- Couples a pipe inspection tool to the tow bar of the machine ahead of it.
- Tow bar: GE 12 ball eye, 12 mm bore, ball 10 mm wide. The eye's body is 8 mm thick, reaches 17 mm from the pin's axis and must swivel 10 degrees to each side.
- Pin: shoulder screw, 12 mm shoulder 25 mm long, M10 thread, 18 mm head. A 3 mm spacer goes on each side of the ball.
- Tool: flat cover with a central 16 mm bore, 5 mm deep, and four M5 screws from behind on a 28 mm circle.
- Sockets on the cover begin 26 mm from its centre.
- Pull: 1,000 N along the axis, in wet and grit.
- 12 a year.

The ball and its two spacers need a slot of 10 + 2 × 3 = 16 mm. At 10 degrees the eye's edge reaches 17 sin 10° + 4 cos 10° = 6.9 mm from the middle, inside the slot's 8.

The body is turned from 7075 bar, 44 mm across, which keeps 4 mm from the sockets. It is then slotted, and both cheeks are drilled for the pin in one setting so that the holes line up. The pin's axis is 40 mm from the cover and the slot's root 22 mm, which leaves 18 mm for the eye's 17.

One cheek is milled to a flat 17 mm from the axis, so that the 25 mm shoulder ends exactly at the far cheek's inner face. That cheek takes the M10 thread, and tightening the screw does not squeeze the slot.

A short spigot centres the piece. The M5 threads are 12 mm deep in the solid root, and each carries 250 N. Hard anodising stands up to the grit.

The part in build123d (millimetres):

```python
"""Clevis."""

from math import cos, radians, sin
from build123d import *

def polar(radius, angle):
    return (radius * cos(radians(angle)), radius * sin(radians(angle)))


def circle_of(radius, count, start=0):
    return [polar(radius, start + 360 * k / count) for k in range(count)]


CLEVIS_D, CLEVIS_L, CLEVIS_GAP, CLEVIS_PILOT, CLEVIS_PIN, CLEVIS_PIN_Z = 44, 55, 16, 16, 12, 40
TOW_SHOULDER = 25
CLEVIS_SCREWS = circle_of(14, 4)
PITCH = {2: 0.4, 2.5: 0.45, 3: 0.5, 4: 0.7, 5: 0.8, 6: 1, 8: 1.25, 10: 1.5}
UP, DOWN = (Align.CENTER, Align.CENTER, Align.MIN), (Align.CENTER, Align.CENTER, Align.MAX)
FLIP = Rot(180, 0, 0)
OUT_X = Rot(0, 90, 0)
SUB = Mode.SUBTRACT


def seats(points, z=0, turn=Rot(0, 0, 0)):
    """Places on a face at height z; holes and screws run toward each place's -z."""
    return [Pos(x, y, z) * turn for x, y in points]


def hole(places, d, depth):
    with Locations(*places):
        Cylinder(d / 2, depth, align=DOWN, mode=SUB)


def tapped(places, m, depth, pitch=None):
    """A blind thread, with its tap drill three pitches deeper."""
    pitch = pitch or PITCH[m]
    hole(places, m, depth)
    hole(places, m - pitch, depth + 3 * pitch)


def lathe_section(profile):
    """Half section from corners (r, z), (r, z, chamfer) or (r, z, -radius)."""
    with BuildSketch() as section:
        with BuildLine():
            Polyline(*[p[:2] for p in profile], close=True)
        make_face()
        for r, z, size in (p for p in profile if len(p) == 3):
            corner = section.vertices().sort_by_distance((r, z, 0))[0]
            chamfer(corner, size) if size > 0 else fillet(corner, -size)
    return Plane.XZ * section.sketch


CLEVIS = [(0, -4), (CLEVIS_PILOT / 2 - 0.02, -4, 0.5), (CLEVIS_PILOT / 2 - 0.02, 0), (CLEVIS_D / 2, 0, 0.4), (CLEVIS_D / 2, CLEVIS_L, 2), (0, CLEVIS_L)]
CLEVIS_FLAT, CLEVIS_ROOT = TOW_SHOULDER - CLEVIS_GAP / 2, CLEVIS_PIN_Z - 18

side = [Pos(CLEVIS_FLAT, 0, CLEVIS_PIN_Z) * OUT_X]
with BuildPart() as clevis:
    revolve(lathe_section(CLEVIS), Axis.Z)
    with Locations((0, 0, CLEVIS_ROOT)):
        Box(CLEVIS_GAP, CLEVIS_D, CLEVIS_L, align=UP, mode=SUB)
        with Locations((CLEVIS_FLAT + 5, 0)):
            Box(10, CLEVIS_D, CLEVIS_L, align=UP, mode=SUB)
    hole(side, CLEVIS_PIN + 0.05, CLEVIS_FLAT)
    hole(side, 10, CLEVIS_D)
    tapped(seats(CLEVIS_SCREWS, 0, FLIP), 5, 12)

result = clevis.part
```
